This piece closes the top of a 43 g toy drone over its gear drive, and steadies the drive's bearing tower when the drone falls 1 m. Heights count from the rim of the round body below, which is 44.2 mm across outside and 42.4 mm inside. The tower is 5.3 mm across and ends at +12.8 mm; a 2.5 mm tube turns in it and runs on upward. The drive reaches +8.7 mm at 14 mm radius, and the rotor leaves room up to +20 mm. The body's inner deck lies at −18.6 mm and has two 1.5 mm screw holes, 17.2 mm from the axis at 60° and 240°, reached from below. We need 50,000 a year.

A light cover that takes knocks and shows on the outside suits ABS, injection moulded with walls of about 0.9 mm. The rim above the lip is thicker, about 2 mm, and the bosses are solid above their pilot holes, 3 to 3.4 mm thick, so sink marks may show on the outside at both. The shape steps inward above the rim and closes in a crown at +14.4 mm, just over the drive. The inside narrows from 20.05 mm radius at the lip's mouth to 20.0 mm at +2.3 mm, so the core pulls out freely. An even wall of 1 mm would put the radius there at 20.12 mm, an undercut of 0.07 mm a side.

A lip reaches 1.5 mm into the body with 0.25 mm of play all round, so it goes in without a press fit. Inside the crown a collar surrounds the top 2 mm of the tower with about 0.1 mm a side. This closer fit centres the dome, and through it a sideways knock on the mast passes into the shell. The 4 mm hole clears the turning tube by 0.75 mm.

Two long bosses come down to the deck for self-tapping screws from below, so no screw shows from above. They taper to 2.9 mm at the foot, which lets them leave the mould and still keeps about 0.9 mm of wall round the pilot hole. Four notches and a fine groove mark the outside.

CAD program (CadQuery, mm):

```python
"""Dome."""

from math import cos, radians, sin, tan
import cadquery as cq

DRAFT = 0.6
SHELL = 0.9
CAGE_Z = 64.5
DOME_Z = 84
BAND_R, BAND_WALL = 22.3, 1.3
SEAM_W = 0.7
SEAM_DEEP = 0.15
DOME = [(22.1, 0), (22.05, 1.2), (20, 4.3), (18, 4.5), (17.7, 7), (16, 9.5), (14.6, 9.8), (14.4, 10.7)]
DOME_INSIDE = [(20.0, 2.3), (19.4, 3.4), (17.1, 3.6), (16.8, 6.7), (15.5, 8.65), (13.7, 8.95), (13.55, 10.1)]  # narrower than the lip's mouth, to free the core
DOME_CROWN, MAST_HOLE = [(8.5, 13.3), (2, 14.4)], 4
DOME_NOTCH_W, DOME_NOTCH_DEEP, DOME_LIP, DOME_PLAY = 7, 0.3, 1.5, 0.25
PILOT = 1.1
PILOT_DEEP = 5
BOSS_D = 3.3
DOME_SCREWS = [(17.2 * cos(radians(a)), 17.2 * sin(radians(a))) for a in (60, 240)]
FRAME_FOOT_Z = CAGE_Z + SHELL
FRAME_Z = 83
FRAME_T = 0.9
INNER_HUB_H = 3.9
OUTER_HUB_H = 4
END_PLAY = 0.3
INNER_GEAR_Z = FRAME_Z + FRAME_T + 0.3
FLANGE_T = 0.4
GUIDE_Z = INNER_GEAR_Z + INNER_HUB_H
OUTER_GEAR_Z = GUIDE_Z + FLANGE_T
BUSH_Z = OUTER_GEAR_Z + OUTER_HUB_H + END_PLAY
BUSH_L = 4
TOWER_D = 5.3
COLLAR_GRIP = 2


def lean(height, draft=DRAFT):
    return abs(height) * tan(radians(draft))


def spun(*points):
    """A body of revolution about z through (radius, height) points."""
    return cq.Workplane("XZ").polyline(points).close().revolve(360, (0, 0), (0, 1))


def post(d, root, tip, lead_in=0.0, draft=DRAFT):
    """A boss or core pin along z that narrows from its root to its tip."""
    r, way = d / 2 - lean(tip - root, draft), 1 if tip > root else -1
    end = [(r, tip - way * lead_in), (r - lead_in, tip)] if lead_in else [(r, tip)]
    return spun((0, root), (d / 2, root), *end, (0, tip))


def pilot(mouth, way, d=PILOT):
    """A cored hole for a self-tapping screw."""
    r, end = d / 2 + lean(PILOT_DEEP / 2), mouth + way * PILOT_DEEP
    return spun((0, mouth), (r + 0.15, mouth), (r, mouth + way * 0.15), (r - lean(PILOT_DEEP), end), (0, end))


def at_screws(body):
    """A copy of the body at each of the dome's screws."""
    return cq.Workplane("XY").pushPoints(DOME_SCREWS).eachpoint(lambda loc: body.val().moved(loc), True)


def dome_body(points, drop):
    crown = [(r, z - drop) for r, z in DOME_CROWN]
    return (
        cq.Workplane("XZ")
        .polyline([(0, points[0][1])] + points)
        .threePointArc(*crown)
        .lineTo(0, crown[-1][1])
        .close()
        .revolve(360, (0, 0), (0, 1))
    )


def make_dome():
    lip_r = BAND_R - BAND_WALL + lean(DOME_Z - CAGE_Z) - DOME_PLAY
    mouth, crown = BUSH_Z + BUSH_L - COLLAR_GRIP - DOME_Z, DOME_CROWN[-1][1]
    foot = FRAME_FOOT_Z - DOME_Z

    # steadies the drive's bearing tower
    collar = post(TOWER_D + 2.2, crown, mouth).cut(post(TOWER_D + 0.2, mouth, crown))

    room = (
        dome_body([(lip_r - SHELL, -DOME_LIP)] + DOME_INSIDE, SHELL)
        .cut(collar)
        .cut(at_screws(post(BOSS_D + 0.3, DOME_CROWN[0][1], foot)))  # screw bosses
    )

    # four notches in the shoulder
    (r0, z0), (r1, z1) = DOME[1:3]
    notches = (
        cq.Workplane("XY")
        .polarArray(BAND_R - 2, 45, 360, 4)
        .rect(6, DOME_NOTCH_W)
        .extrude(12)
        .intersect(
            spun(
                (r0 + 1, z0 + 0.5),
                (r0 - DOME_NOTCH_DEEP - 0.4, z0 + 0.5),
                (r1 - DOME_NOTCH_DEEP - 0.1, z1 + 0.2),
                (r0 + 1, z1 + 0.2),
            )
        )
    )

    # the seam runs over the top, from one side to the other
    seam = (
        cq.Workplane("XY")
        .box(SEAM_W / 2, 2 * BAND_R, crown, centered=(True, True, False))
        .cut(dome_body([(r - SEAM_DEEP, max(z - SEAM_DEEP, 0)) for r, z in DOME], SEAM_DEEP))
    )

    return (
        dome_body(DOME, 0)
        .union(post(2 * lip_r, 0, -DOME_LIP, 0.25))
        .union(at_screws(post(BOSS_D + 0.3 - 2 * lean(DOME_CROWN[0][1] + DOME_LIP), -DOME_LIP, foot)))
        .cut(room)
        .cut(at_screws(pilot(foot, 1)))
        .cut(notches)
        .cut(seam)
        .cut(cq.Workplane("XY").circle(MAST_HOLE / 2).extrude(20))
    )


result = make_dome()
```
